An aluminium piston, 31.5 mm across, must never touch the anodised 32 mm bore in which it slides. Please design the ring that keeps them apart. It lives in a groove of the piston with a root 29 mm across and a width of 2 mm, and it has to be fitted over the piston's edge by hand.

The load has its own guide, so only small side forces reach the ring. It slides 15 mm at up to 500 mm/s, with grease, at -20 to 70 °C. A separate seal holds the pressure. One per cylinder, 20,000 a year, at the lowest price.

Acetal slides well on a hard anodised bore and springs back after being opened, so the ring can be moulded in one piece with a gap and snapped over the piston.

Inside it is 29 mm across, to sit on the groove's root. Outside it is 31.9 mm, which leaves 0.05 mm to the bore on each side and stands 0.2 mm above the piston, so plastic touches first. At 1.8 mm wide it has 0.2 mm of play in the groove.

The gap is 1.5 mm. From 20 to 70 °C the ring's 96 mm of length grows by about 96 × 0.00011 × 50 = 0.5 mm, and without a gap it would jam in the bore. The gap leans 30 degrees from the radius. All walls run straight along the axis, so the whole ring lies in one mould half and needs no slides.

The model, in OpenSCAD:

```openscad
// Wear ring. Split guide band, standing on z = 0

$fn = 192;

BORE = 32;
BAND_ROOT = 29;
// wear ring: outside diameter, width, gap, and the gap's lean in degrees
BAND_D = BORE - 0.1;
BAND_W = 1.8;
BAND_GAP = 1.5;
BAND_SCARF = 30;

module ring() {
    linear_extrude(height = BAND_W)
        difference() {
            circle(d = BAND_D);
            circle(d = BAND_ROOT);
            // scarfed gap
            translate([0, -(BAND_D + BAND_ROOT) / 4])
                rotate(BAND_SCARF)
                    square([BAND_GAP, 4 * BAND_GAP], center = true);
        }
}

ring();
```
